- Holds four gate tabs and closes two plug sockets from the inside of a gel-filled housing.
- Datum: middle of the heat-sink face; x towards the sockets, z up.
- End wall: inner face at x 60 at z 39, leaning inwards 1 degree further down; at least 31 mm free width; floor at z 10.6. The housing's inside edges, also those along the floor, are rounded 0.7 mm.
- Sockets through the wall: 6 x 10 mm, with a small key on one side, at y = ±8.5, z 31.25.
- Tabs: brass, 2.8 x 0.8 mm, with a shoulder 4.6 x 1.2 mm from x 56.8. Two per socket, 5 mm apart in height, standing free from x 58.8. Their tails come out at the back, as far as x 52.3, for soldered leads.
- Plugs push it inwards. Backing there: a curb on the floor, 1.2 mm high, and a rib of the lid down to z 37.5, both with their face at x 55.7.
- It is lowered in, moved outwards over the curb, then set down on the floor.
- 20,000 a year.

Tabs that are pushed and pulled hold best when the plastic is moulded round their shoulders. So this is an insert moulding in PBT-GF30 V0, with 0.8 mm of plastic before and behind each shoulder.

It is a plate 30.4 mm wide, from the floor at z 10.6 up to z 38.5. Its back is at x 56, 0.3 mm from curb and rib. The rib overlaps its top by 1 mm, so a plug's push is caught at both ends.

The front leans 1 degree with the end wall, which leaves an even seam for sealant. At most the plate is 4 mm thick.

Two recesses, about 1 mm deep, form the sockets' floors at x 58.8, where the tabs come free. They are 7.8 mm wide, more than the socket, to take in its key. A chamfer round the front edge clears the housing's rounded corners. The foot's two side edges, 0.3 mm from the side walls, are chamfered 0.7 mm as well. Left sharp, they would ride up about 0.1 mm on the radius along the floor.

The model, in OpenSCAD:

```openscad
// Tab support. Moulded round the tabs' shoulders. It shuts the gate sockets from inside; its face leans with the end wall.
// The origin is on its back, level with the sockets' middles: x 56, y 0, z 31.25 from the brief's datum.

$fn = 96;

BASE_L = 124;
BASE_T = 9.5;
WALL = 2;
DRAFT = 1;
CORE_DRAFT = 0.5;
PLAY = 0.2;
WIDE_PLAY = 0.5;
SEAM_Z = 39;
FLOOR_T = 1.1;
ROOT_R = 0.7;
SHROUD_Z = 38;
SHROUD_H = 13.5;
SOCKET_W = 6;
SOCKET_H = 10;
SOCKET_PITCH = 17;
KEY_D = 1.8;
TAB_W = 2.8;
TAB_T = 0.8;
TAB_L = 7.5;
TAB_PITCH = 5;
TAB_TAIL = 4.5;
SHOULDER_W = 4.6;
SHOULDER_L = 1.2;
TAB_ROOT = 2;
TAB_X = 56.8;
SUPPORT_X = 56;
SUPPORT_W = 30.4;
SOCKET_Z = SHROUD_Z - SHROUD_H / 2;
TABS = [for (i = [-1, 1], j = [-1, 1]) [i * SOCKET_PITCH / 2, SOCKET_Z + j * TAB_PITCH / 2]];  // G1, K1, G2, K2

foot_z = BASE_T + FLOOR_T;
top_z = SEAM_Z - WIDE_PLAY;

// Extrudes a rectangle along x, either way, narrowing by a mould's draft.
module drafted(size, amount, angle = DRAFT) {
    narrowing = 2 * abs(amount) * tan(angle);
    rotate([90, 0, 90])
        mirror([0, 0, amount < 0 ? 1 : 0])
            linear_extrude(height = abs(amount), slices = 1,
                           scale = [1 - narrowing / size[0], 1 - narrowing / size[1]])
                square(size, center = true);
}

module signal_tab() {
    linear_extrude(height = TAB_T) {
        translate([-TAB_TAIL, -TAB_W / 2])
            square([TAB_TAIL + TAB_ROOT + TAB_L, TAB_W]);
        translate([0, -SHOULDER_W / 2])
            square([SHOULDER_L, SHOULDER_W]);
    }
}

// The four tabs as they lie in their support.
module tab_inserts() {
    for (at = TABS)
        translate([TAB_X - SUPPORT_X, at[0], at[1] - TAB_T / 2 - SOCKET_Z])
            signal_tab();
}

// The block under its leaning face, with its sides moved in and its face moved back.
module block(inset, back) {
    height = top_z - foot_z;
    difference() {
        translate([0, 0, (foot_z + top_z) / 2 - SOCKET_Z])
            drafted([SUPPORT_W - 2 * inset, height - 2 * inset], 2 * WALL, CORE_DRAFT);
        translate([BASE_L / 2 - WALL - SUPPORT_X - back, 0, SEAM_Z - SOCKET_Z])
            rotate([0, DRAFT, 0])
                translate([0, -SUPPORT_W, -2 * height])
                    cube([4 * WALL, 2 * SUPPORT_W, 3 * height]);
    }
}

difference() {
    // chamfered round the face
    hull() {
        block(0, ROOT_R);
        block(ROOT_R, 0);
    }
    // the foot's side edges, chamfered to clear the radius along the floor
    for (i = [-1, 1])
        translate([0, i * SUPPORT_W / 2, foot_z - SOCKET_Z])
            rotate([45 * i, 0, 0])
                cube([4 * WALL, 4 * ROOT_R, sqrt(2) * ROOT_R], center = true);
    // the sockets' floors
    for (i = [-1, 1])
        translate([2 * WALL, i * SOCKET_PITCH / 2, 0])
            drafted([SOCKET_W + KEY_D, SOCKET_H + PLAY], TAB_X + TAB_ROOT - SUPPORT_X - 2 * WALL);
    tab_inserts();
}
```
